This plate closes the underside of a quadcopter's hub. Four rotor arms are gripped between it and a deck above. Positions are from the hub's centre, x along the craft.

- Arm screws, M3: (±34.1, ±19.7) and (±26.5, ±9.2).
- Electronics stack screws, M3, which also align the parts above: (±15.25, ±15.25).
- All screws enter from below. Their button heads are 5.7 mm across, and the craft (2.3 kg with battery) stands on them.
- Each arm lifts with 38 N, 164 mm outside the deck's edge. Its root then presses this plate down with about 310 N, close to the inner screw.
- The parts above have a 12 mm air passage at the centre, which must stay open to below.
- Dry outdoor use. Low cost; no dedicated tooling.
- 3,000 a year.

The job is a flat one: tie twelve screws together and press four arm roots upward. A routed plate does it without tooling, and phenolic laminate keeps to the price of commodity sheet. I make it 3 mm thick.

The outline is about 80 x 53 mm. Its corners are rounded almost concentrically with the outer arm screws, which leaves at least 4 mm of laminate around those holes. The ends and sides are drawn in a little between the corners, where there are no screws.

All twelve holes are 3.1 mm rather than a loose 3.2 mm, because the screws place the arms and the parts above. Each has a 0.3 mm lead-in on the underside, where the screw enters. The 12 mm bore at the centre continues the air passage.

The part in CadQuery (millimetres):

```python
"""Clamp plate."""

import math
import cadquery as cq

DIAGONAL, MOTOR_BEARING = 415, 50  # motor to motor; degrees off the long axis
ARM_ANGLE = 54.5  # the arms' own direction, off the long axis
MOTOR_X = DIAGONAL / 2 * math.cos(math.radians(MOTOR_BEARING))
MOTOR_Y = DIAGONAL / 2 * math.sin(math.radians(MOTOR_BEARING))
ROTORS = {"front left": (-1, -1, 1, 176), "front right": (-1, 1, -1, 184), "rear right": (1, 1, 1, 0), "rear left": (1, -1, -1, 6)}
M3_CLOSE, LEAD_IN = 3.1, 0.3  # holes that place the arms and the parts above; chamfer where a screw enters a plate
CLAMP_T = 3
ARM_SCREWS = (171, 184)  # from the motor: into a column, into a press nut
STACK = 30.5  # M3 square of FPV board stacks
CLAMP_QUARTER = [(38, 6, 6), (41, 26.5, 6.5), (23, 26.5, 10), (17, 25, 10)]
KEY_BORE = 12


def polar(length, degrees):
    return cq.Vector(length * math.cos(math.radians(degrees)), length * math.sin(math.radians(degrees)))


def both_sides(half):
    """The whole outline from its half at y >= 0."""
    return [*half, *((x, -y, r) for x, y, r in reversed(half) if y)]


def all_round(quarter):
    """The whole outline from its quarter at x, y > 0."""
    return both_sides([*quarter, *((-x, y, r) for x, y, r in reversed(quarter))])


def on_arm(along, across=0.0, sx=1, sy=1):
    """Where a point of an arm lies in the craft: along is outward from the motor, across toward the middle of the body's side."""
    p = cq.Vector(MOTOR_X, MOTOR_Y) + polar(along, ARM_ANGLE) + polar(across, ARM_ANGLE + 90)
    return sx * p.x, sy * p.y


QUADRANTS = [rotor[:2] for rotor in ROTORS.values()]
MID_COLUMNS = [on_arm(-ARM_SCREWS[0], 0, *q) for q in QUADRANTS]
PRESS_NUTS = [on_arm(-ARM_SCREWS[1], 0, *q) for q in QUADRANTS]
STACK_HOLES = [(sx * STACK / 2, sy * STACK / 2) for sx, sy in QUADRANTS]


plate = cq.Workplane("XY").polyline([(x, y) for x, y, _ in all_round(CLAMP_QUARTER)]).close().extrude(CLAMP_T)
for corner_x, _, radius in CLAMP_QUARTER:
    plate = plate.edges("|Z").filter(lambda e: abs(abs(e.Center().x) - corner_x) < 0.01).fillet(radius)

plate = (
    plate.faces(">Z").workplane()
    .pushPoints([*MID_COLUMNS, *PRESS_NUTS, *STACK_HOLES])
    .hole(M3_CLOSE)
    .faces(">Z").workplane()
    .hole(KEY_BORE)
)

# the rims of the M3 holes on the underside
result = plate.faces("<Z").edges(cq.selectors.RadiusNthSelector(0)).chamfer(LEAD_IN)
```
